Background: in a robot's wrist, a belt outside the fork drives a mitre gear inside it. One shaft joins them and passes through a grease seal. Distances run outward from the gear axes' crossing point.

The shaft must
- carry the gear (bore 6, back at 16, M3 set screw at 13);
- run in a lip seal 8 × 15 × 3 whose lip touches at about 17.5;
- turn in two bearings 6 × 13 × 5, at 20 to 25 and 30 to 35, with a spacer between them and another from 35 to the pulley;
- carry a belt pulley, D-shaped bore 6, from 38 to 44, held by an M3 end screw whose washer seats at 42.5;
- enter seal and bearings from the gear's side, without cutting the lip;
- bear 0.5 N m, 90 N of belt pull at 41, and 6000 rpm.

Yearly need: 1,500.

The lip decides the most. At 6000 rpm on 8 mm it rubs at 2.5 m/s, which would wear a groove in soft steel. I turn the shaft from C45 bar, then induction-harden and plunge-grind only the 8 mm collar, leaving flats and thread soft.

The shaft goes in pulley end first, so the collar meets the lip last. A cone 1 mm long, from 7.2 to 8, opens the lip gently. Its small end is the shoulder for the first bearing, and the collar's other end backs the gear.

The rest is 5.98 mm, so that bearings and pulley slide on. Retaining compound holds the bearings' inner rings, which would otherwise creep on the shaft under the belt's steady pull. The belt pulls 8.5 mm outside the outer bearing's middle: 90 × 8.5 / 21.2 = 36 MPa, which is light. The gear bends the shaft more: its teeth meet 6.7 mm out, at a mean radius of 6.7 mm, where 0.5 N m makes 75 N. That is 15.8 mm inside the inner bearing's middle: 75 × 15.8 / 21.2 = 56 MPa, still light for C45. Flats 0.5 deep drive gear and pulley. The shaft ends at 42.2, 0.3 short of the washer's seat, so the end screw clamps the pulley and not the shaft.

The part in build123d (millimetres):

```python
"""Cross shaft."""

import math
from collections import namedtuple
from functools import cache
from build123d import *

X, Y, Z = Vector(1, 0, 0), Vector(0, 1, 0), Vector(0, 0, 1)
LEAD_IN, SHAFT_EDGE = 0.5, 0.3
PITCH = {3: 0.5, 4: 0.7, 5: 0.8, 6: 1, 8: 1.25, 10: 1, 12: 1, 24: 1.5}
DRILL_POINT = 140
FLAT = 0.5
Belt = namedtuple("Belt", "width teeth driver driven")
BELTS = {1: Belt(9, 100, 30, 48), 2: Belt(9, 116, 32, 50), 3: Belt(6, 136, 33, 45), 4: Belt(6, 70, 35, 45), 5: Belt(4, 97, 30, 24), 6: Belt(4, 94, 24, 24)}
END_GAP = 0.3
Seal = namedtuple("Seal", "shaft outside width")
WRIST_SEAL = Seal(8, 15, 3)
WRIST_RAMP_D, WRIST_RAMP_L = 7.2, 1  # a cone leads the wrist seal's lip onto its collar; its small end is the shoulder for a 686 bearing
WRIST_BELT_Y = 41
MITRE_BACK = 16
CROSS_BEARINGS_Y = (20, 30)


def frame(origin, z_dir, x_dir=None):
    return Plane(origin, x_dir or (Y if abs(z_dir.X) > 0.5 else X), z_dir).location


def outline(corners, radius=0):
    turning = sum(a[0] * b[1] - b[0] * a[1] for a, b in zip(corners, corners[1:] + corners[:1]))
    with BuildSketch() as shape:
        Polygon(*(corners if turning > 0 else corners[::-1]), align=None)
        if radius:
            fillet(shape.vertices(), radius)
    return shape.sketch


def oblong(u0, u1, v0, v1, radius=0):
    return outline([(u0, v0), (u1, v0), (u1, v1), (u0, v1)], radius)


ADD = Mode.ADD
CUT = Mode.SUBTRACT


def broken(profile, size=LEAD_IN):
    """A turned profile of (diameter, z) corners, counter-clockwise, as (radius, z) with its outside corners chamfered."""
    corners, out = [Vector(d / 2, z) for d, z in profile], []
    for before, here, after in zip(corners[-1:] + corners, corners, corners[1:] + corners[:1]):
        a, b = here - before, after - here
        if size and here.X and a.normalized().cross(b.normalized()).Z > 0.99:
            edge = min(size, 0.3 * a.length, 0.3 * b.length)
            out += [here - a.normalized() * edge, here + b.normalized() * edge]
        else:
            out.append(here)
    return [(p.X, p.Y) for p in out]


def turned(profile, edge=LEAD_IN, mode=ADD):
    revolve(Plane.XZ * outline(broken(profile, edge)), Axis.Z, mode=mode)


def tube(bore, outside, z0, z1):
    return [(bore, z0), (outside, z0), (outside, z1), (bore, z1)]


Feature = namedtuple("Feature", "name kind size depth out points")


def tap_drill(d):
    return round(d - PITCH[d] + 0.001, 1)


@cache
def hole_shape(kind, d, depth):
    with BuildPart() as hole:
        if kind in ("tap", "drill"):
            core, end = (tap_drill(d), depth + 2 * PITCH[d]) if kind == "tap" else (d, depth)
            point = core / 2 / math.tan(math.radians(DRILL_POINT / 2))
            turned([(0, -end - point), (core, -end), *([(core, -depth), (d, -depth)] if kind == "tap" else []), (d, 0), (0, 0)], 0)
        elif kind == "ream":
            turned([(0, -depth - 1 - d / 2 / math.tan(math.radians(DRILL_POINT / 2))), (d - 0.2, -depth - 1), (d - 0.2, -depth), (d, -depth), (d, 0), (0, 0)], 0)
        elif kind == "bore":
            turned([(0, -depth), (d, -depth), (d, -LEAD_IN), (d + 2 * LEAD_IN, 0), (0, 0)], 0)
        else:
            turned(tube(0, d, -depth, 0), 0)
    return hole.part


def machine(features):
    for f in features:
        if f.kind == "face":
            split(bisect_by=Plane(f.points[0], z_dir=f.out), keep=Keep.BOTTOM)
        elif f.kind == "pocket":
            extrude(f.points * f.size, f.depth, dir=-f.out, mode=CUT)
        else:
            add([frame(p, f.out) * hole_shape(f.kind, f.size, f.depth) for p in f.points], mode=CUT)


def turned_piece(profile, features=(), edge=LEAD_IN, grooves=()):
    with BuildPart() as piece:
        turned(profile, edge)
        for groove in grooves:
            turned(groove, 0, CUT)
        machine(features)
    return piece.part


def shaft_flat(d, z0, z1):
    return Feature("flat", "pocket", oblong(-8, 8, z0, z1, 2), FLAT + 1, X, Plane.YZ.offset(d / 2 + 1))


WRIST_PULLEY_W = BELTS[5].width + 2
WRIST_PULLEY_RECESS = 1.5
WRIST_PULLEY_Y = WRIST_BELT_Y - WRIST_PULLEY_W / 2
WRIST_WASHER_Y = WRIST_PULLEY_Y + WRIST_PULLEY_W - WRIST_PULLEY_RECESS
WRIST_SHAFT_END = WRIST_WASHER_Y - END_GAP
WRIST_PULLEY_SEAT = [shaft_flat(6, WRIST_PULLEY_Y - 0.5, WRIST_SHAFT_END + 2), Feature("end screw", "tap", 3, 6, Z, [Z * WRIST_SHAFT_END])]


def wrist_seal_collar(start, bearing):
    return [(5.98, start), (WRIST_SEAL.shaft, start), (WRIST_SEAL.shaft, bearing - WRIST_RAMP_L), (WRIST_RAMP_D, bearing), (5.98, bearing)]


def cross_shaft():
    return ([(0, 7), (5.98, 7), *wrist_seal_collar(MITRE_BACK, CROSS_BEARINGS_Y[0]), (5.98, WRIST_SHAFT_END), (0, WRIST_SHAFT_END)],
            [shaft_flat(6, 5, MITRE_BACK), *WRIST_PULLEY_SEAT])


result = turned_piece(*cross_shaft(), SHAFT_EDGE)
```
